- Pressure housing of a quarter-turn valve actuator: two opposed pistons slide in it and turn an upright shaft.
- Datum: valve face z 0, shaft axis x 0, y 0; bore along x.
- Bore 52, axis at z 40.5, 158 long; piston seals run to x ±74.
- Shaft bushes: Ø30, z 3.9 to 9.5, fitted from below; Ø20, z 71.5 to 77.3, from above. An O-ring lies inboard of each. A Ø26 washer sits at z 77.5.
- Valve: four M6 on a 50 circle.
- Top face z 78: four M5, 80 x 30.
- Solenoid valve, face y 42: G1/4 ports at x ±12, z 21; M5 holes 16 above and below each. One port feeds the middle of the bore, the other both end covers at y 20.5, z 17.5.
- Covers: M5 at y ±14, z 73 and y ±18.5, z 5.5.
- 8 bar, damp, -20 to 80 °C.
- 10,000 a year.

The second port has to reach both covers, 158 mm apart. An extrusion brings that passage for nothing: a 4 mm duct runs the whole length, 2.8 mm outside the bore, and a short 3 mm hole joins it to the port. 10,000 bodies a year pay for the die.

6063-T6 extrudes well and takes hard anodising, so the pistons can run on the bore without a liner. The barrel's wall is 5.5 mm, and 8 bar puts only 0.8 x 26 / 5.5 = 3.8 MPa in it. The thicker metal above and below is there for the bushes and threads.

The solenoid face needs depth for its ports, so the section has a rib out to y 42. It is milled away except for 46 mm in the middle. The flat-bottomed ports end 2.6 mm from the bore.

Each end of the bore has a 30 degree lead-in, 1.2 long, for the piston seals. The bush seats step in by 0.5 mm a side, so each bush meets a shoulder and closes its O-ring's gland.

CAD program (build123d, mm):

```python
"""Body."""

from functools import cache
from math import cos, radians, sin, sqrt, tan
from build123d import *

M5 = (5, 0.8, 4.2)
M6 = (6, 1, 5)
G14 = (13.157, 1.337, 11.8)  # ISO 228 G1/4
DRILL_POINT = 140
MOUTH = 0.3  # chamfer of tapped holes and small edges
LEAD_IN = 0.5
BORE = 52
BODY_L, BODY_H = 158, 78
AXIS_Z = 40.5
BARREL_R = 31.5
TOP_HALF, BAND_Y = 18.5, 23  # from the centre plane: top face's edge, lower band
PORT_FACE_Y, PORT_FACE_L, PORT_FACE_H = 42, 46, 43  # the raised air face on the far side
CORNER_R, SHOULDER_R, BAND_R = 1.2, 8, 4
EDGE_BREAK = 0.5  # chamfer of the edges left where the rib is milled away
BORE_LEAD, BORE_LEAD_ANGLE = 1.2, 30  # for the piston seals
CAP_SCREWS = [(side * y, z - AXIS_Z) for y, z in ((14, 73), (18.5, 5.5)) for side in (-1, 1)]  # about the bore
CAP_THREAD_L, CAP_DRILL_L = 13, 15.5
DUCT, DUCT_D = (20.5, -23), 4  # about the bore
TOP_HOLES = [(x, y) for x in (-40, 40) for y in (-15, 15)]  # VDI/VDE 3845, 80 x 30
M5_THREAD_L, M5_DRILL_L = 10, 11.5  # VDI/VDE 3845, on top and on the air face: 8 of full thread and the tap's lead
F05 = 50  # ISO 5211 bolt circle, good for 125 N m
VALVE_THREAD_L, VALVE_DRILL_L = 11, 13  # 9 of full thread
PORT_Z, PORT_PITCH = 21, 24  # NAMUR (VDI/VDE 3845) air face
PORT_THREAD_L, PORT_DRILL_L = 14.7, 16.8  # ISO 1179-1 G1/4: 12 of full thread
PORTS = [(-PORT_PITCH / 2, PORT_Z), (PORT_PITCH / 2, PORT_Z)]  # to the centre chamber, to the duct
NAMUR_HOLES = [(x, z + rise) for x, z in PORTS for rise in (-16, 16)]
FEED_D = 3
FEEDS = [(PORTS[0][0], PORT_Z + 2, PORT_FACE_Y - 17), (PORTS[1][0], AXIS_Z + DUCT[1], PORT_FACE_Y - DUCT[0])]  # x, z, depth: over the duct, into the duct
RECESS_D, RECESS_Z = 27.5, 77.5
BOTTOM_BEARING = (25, 3.9, 9.5)
TOP_BEARING = (15, 71.5, 77.3)
BUSH_WALL = 2.5
GLAND_WALL = 2
GLAND_L = 3.2
SHAFT_ROOM = 0.5
UP = (Align.CENTER, Align.CENTER, Align.MIN)


def slope(length, angle):
    return length * tan(radians(angle))


def bolt_circle(d):
    """ISO 5211: four holes, off the centre lines."""
    return [(d / 2 * cos(radians(a)), d / 2 * sin(radians(a))) for a in range(45, 360, 90)]


def half_section(*corners):
    """A face to revolve about Z, from corners (r, z) or (r, z, fillet)."""
    with BuildSketch(Plane.XZ) as section:
        with BuildLine():
            Polyline(*[c[:2] for c in corners], close=True)
        make_face()
        for r, z, radius in (c for c in corners if len(c) == 3):
            fillet(section.vertices().sort_by_distance((r, z))[0], radius)
    return section.sketch


def drilled_hole(d, depth, point=DRILL_POINT):
    """The room that a drill leaves, from z = 0 down."""
    with BuildPart() as hole:
        revolve(half_section((0, 0), (d / 2, 0), (d / 2, -depth), (0, -depth - slope(d / 2, 90 - point / 2))), Axis.Z)
    return hole.part


@cache
def tapped_hole(thread, thread_l, drill_l, point=DRILL_POINT):
    """The room of a blind tapped hole, from z = 0 down."""
    r, core = thread[0] / 2, thread[2] / 2
    with BuildPart() as hole:
        revolve(half_section((0, 0), (r + MOUTH, 0), (r, -MOUTH), (r, -thread_l), (core, -thread_l), (core, -drill_l),
                             (0, -drill_l - slope(core, 90 - point / 2))), Axis.Z)
    return hole.part


@cache
def body_outline():
    """The outside of body and caps about the bore: x toward the air face, y up."""
    top = BODY_H - AXIS_Z
    neck, band = sqrt(BARREL_R**2 - TOP_HALF**2), -sqrt(BARREL_R**2 - BAND_Y**2)
    with BuildSketch() as outline:
        with BuildLine():
            Polyline((TOP_HALF, neck), (TOP_HALF, top), (-TOP_HALF, top), (-TOP_HALF, neck))
            ThreePointArc((-TOP_HALF, neck), (-BARREL_R, 0), (-BAND_Y, band))
            Polyline((-BAND_Y, band), (-BAND_Y, -AXIS_Z), (BARREL_R, -AXIS_Z), (BARREL_R, 0))
            RadiusArc((BARREL_R, 0), (TOP_HALF, neck), -BARREL_R)
        make_face()
        fillet(outline.vertices().group_by(Axis.Y)[0] + outline.vertices().group_by(Axis.Y)[-1], CORNER_R)
        for corner, radius in (((TOP_HALF, neck), SHOULDER_R), ((-TOP_HALF, neck), SHOULDER_R), ((-BAND_Y, band), BAND_R)):
            fillet(outline.vertices().sort_by_distance(corner)[0], radius)
    return outline.sketch


@cache
def body_section():
    """The outline with the rib that carries the air face"""
    with BuildSketch() as section:
        add(body_outline())
        with Locations((0, -AXIS_Z)):
            Rectangle(PORT_FACE_Y, PORT_FACE_H, align=(Align.MIN, Align.MIN))
        fillet(section.vertices().group_by(Axis.X)[-1], CORNER_R)
    return section.sketch


def bearing_seat(d, mouth, shoulder):
    """The room of a bush and, further in, of its O-ring, from an outer face to the bore's axis."""
    inward = 1 if mouth < AXIS_Z else -1
    seat, gland, room = d / 2 + BUSH_WALL, d / 2 + GLAND_WALL, (d + SHAFT_ROOM) / 2
    floor = shoulder + inward * GLAND_L
    return half_section((0, mouth), (seat + LEAD_IN, mouth), (seat, mouth + inward * LEAD_IN), (seat, shoulder), (gland + MOUTH, shoulder),
                        (gland, shoulder + inward * MOUTH), (gland, floor), (room, floor), (room, AXIS_Z), (0, AXIS_Z))


def rib_ends():
    """What the mill takes off the rib on both sides of the air face, and off the edges that this leaves."""
    x, c = PORT_FACE_L / 2, EDGE_BREAK
    with BuildPart() as waste:
        # One end of the rib, and the two corners of the air face beside it
        with BuildSketch(Plane.XZ.offset(-BARREL_R)):
            Polygon((BODY_L, -c), (BODY_L, PORT_FACE_H + c), (x - 2 * c, PORT_FACE_H + c), (x, PORT_FACE_H - c), (x, c), (x - 2 * c, -c), align=None)
        extrude(amount=BORE, dir=(0, 1, 0))
        # The air face's edge
        with BuildSketch():
            Polygon((x + c, PORT_FACE_Y - 2 * c), (x + c, PORT_FACE_Y + c), (x - 2 * c, PORT_FACE_Y + c), align=None)
        extrude(amount=PORT_FACE_H)
        # The valve face's edge
        with BuildSketch(Plane.YZ.offset(x)):
            Polygon((BARREL_R - 2 * c, -c), (BARREL_R + c, -c), (BARREL_R + c, 2 * c), align=None)
        extrude(amount=BODY_L - x)
        mirror(about=Plane.YZ)
    return waste.part


bore, end = BORE / 2, BODY_L / 2
mouth = [(bore, end - BORE_LEAD), (bore + slope(BORE_LEAD, BORE_LEAD_ANGLE), end), (0, end)]
with BuildPart() as body:
    with BuildSketch(Plane.YZ.shift_origin((0, 0, AXIS_Z))):
        add(body_section())
        with Locations(DUCT):
            Circle(DUCT_D / 2, mode=Mode.SUBTRACT)
    extrude(amount=end, both=True)
    # The rib is milled away on both sides of the air face
    add(rib_ends(), mode=Mode.SUBTRACT)
    # Cylinder bore, with a lead-in at each end
    with BuildSketch(Plane.XY.offset(AXIS_Z)):
        Polygon(*[(-x, r) for r, x in mouth], *[(x, r) for r, x in reversed(mouth)], align=None)
    revolve(axis=Axis((0, 0, AXIS_Z), (1, 0, 0)), mode=Mode.SUBTRACT)
    # The thrust washer's recess, bush seats and seal glands
    with Locations((0, 0, RECESS_Z)):
        Cylinder(RECESS_D / 2, BODY_H - RECESS_Z, align=UP, mode=Mode.SUBTRACT)
    revolve(bearing_seat(BOTTOM_BEARING[0], 0, BOTTOM_BEARING[2]), Axis.Z, mode=Mode.SUBTRACT)
    revolve(bearing_seat(TOP_BEARING[0], RECESS_Z, TOP_BEARING[1]), Axis.Z, mode=Mode.SUBTRACT)
    # Cap screws
    with Locations(*[Location((side * end, y, AXIS_Z + z), (0, side * 90, 0)) for side in (-1, 1) for y, z in CAP_SCREWS]):
        add(tapped_hole(M5, CAP_THREAD_L, CAP_DRILL_L), mode=Mode.SUBTRACT)
    # Accessory face
    with Locations(*[(x, y, BODY_H) for x, y in TOP_HOLES]):
        add(tapped_hole(M5, M5_THREAD_L, M5_DRILL_L), mode=Mode.SUBTRACT)
    # Valve face
    with Locations(*[Location((x, y, 0), (180, 0, 0)) for x, y in bolt_circle(F05)]):
        add(tapped_hole(M6, VALVE_THREAD_L, VALVE_DRILL_L), mode=Mode.SUBTRACT)
    # Air face
    holes = [(x, z, tapped_hole(G14, PORT_THREAD_L, PORT_DRILL_L, 180)) for x, z in PORTS]
    holes += [(x, z, tapped_hole(M5, M5_THREAD_L, M5_DRILL_L)) for x, z in NAMUR_HOLES]
    holes += [(x, z, drilled_hole(FEED_D, depth)) for x, z, depth in FEEDS]
    for x, z, hole in holes:
        with Locations(Location((x, PORT_FACE_Y, z), (-90, 0, 0))):
            add(hole, mode=Mode.SUBTRACT)

result = body.part
```
